A hand-driven rotary table for milling machines has a 200 mm rim marked in degrees. This part is the fixed mark at which the operator reads them.

- The rim's marks start at the table's underside and are 0.3 mm wide.
- The part sits on a flat of the iron body, parallel to the table's axis and 98.5 mm from it. The flat reaches 19 mm below the underside.
- Nothing may rise above the underside, because the rim turns there.
- The flat has two M3 threads, 9.5 mm below the underside and 13 mm apart along the rim. Their midpoint lies 8 mm to one side of the flat's nearest point to the axis.
- The zero must be adjustable over at least one degree.
- Chips and coolant fall on it all day.
- 1,500 are needed a year.

Degree marks on a 200 mm rim lie π × 200 / 360 = 1.75 mm apart, so the zero must shift at least that far. Two slots of 7 × 3.4 mm, long way along the rim, let the plate move 7 − 3 = 4 mm on its M3 screws. Across the slots the play is only 0.2 mm either way. The top edge, set 0.5 mm below the underside, therefore stays clear of the turning table.

The plate is 18 × 27 mm, laser cut from 1.5 mm stainless 304, which stands coolant without plating. Its face comes to 98.5 + 1.5 = 100 mm from the axis. That is level with the rim within 0.4 mm, so the eye reads line and marks without a step between them.

The engraved line is 5 mm long and runs out at the top edge, next to the marks. It is 0.3 mm wide, as they are.

CAD program (FreeCAD, mm):

```python
"""Pointer, lying on its back: z = 0 rests on the flat and y runs along the rim.

+x points to the table's underside, which is at x = 9.5; the top edge is at x = 9.
"""

import FreeCAD as App
import Part
from FreeCAD import Vector

TICK_W = 0.3
POINTER_L = 27
POINTER_W = 18
POINTER_T = 1.5
POINTER_HOLES = 13
POINTER_SLOT = (7, 3.4)
POINTER_LINE = 5


def slab(xs, ys, zs):
    return Part.makeBox(xs[1] - xs[0], ys[1] - ys[0], zs[1] - zs[0], Vector(xs[0], ys[0], zs[0]))


def slot(y):
    length, width = POINTER_SLOT
    r = width / 2
    y0 = y - length / 2 + r
    y1 = y + length / 2 - r
    wire = Part.Wire([
        Part.LineSegment(Vector(r, y0, 0), Vector(r, y1, 0)).toShape(),
        Part.Arc(Vector(r, y1, 0), Vector(0, y1 + r, 0), Vector(-r, y1, 0)).toShape(),
        Part.LineSegment(Vector(-r, y1, 0), Vector(-r, y0, 0)).toShape(),
        Part.Arc(Vector(-r, y0, 0), Vector(0, y0 - r, 0), Vector(r, y0, 0)).toShape(),
    ])
    return Part.Face(wire).extrude(Vector(0, 0, POINTER_T))


pointer = slab((-POINTER_W / 2, POINTER_W / 2), (-POINTER_L / 2, POINTER_L / 2), (0, POINTER_T))
corners = [e for e in pointer.Edges if abs(e.Length - POINTER_T) < 1e-6]
pointer = pointer.makeFillet(1, corners)
for y in (-POINTER_HOLES / 2, POINTER_HOLES / 2):
    pointer = pointer.cut(slot(y))
pointer = pointer.cut(
    slab((POINTER_W / 2 - POINTER_LINE, POINTER_W / 2), (-TICK_W / 2, TICK_W / 2), (POINTER_T - 0.3, POINTER_T))
)

result = pointer
Part.show(result)
```
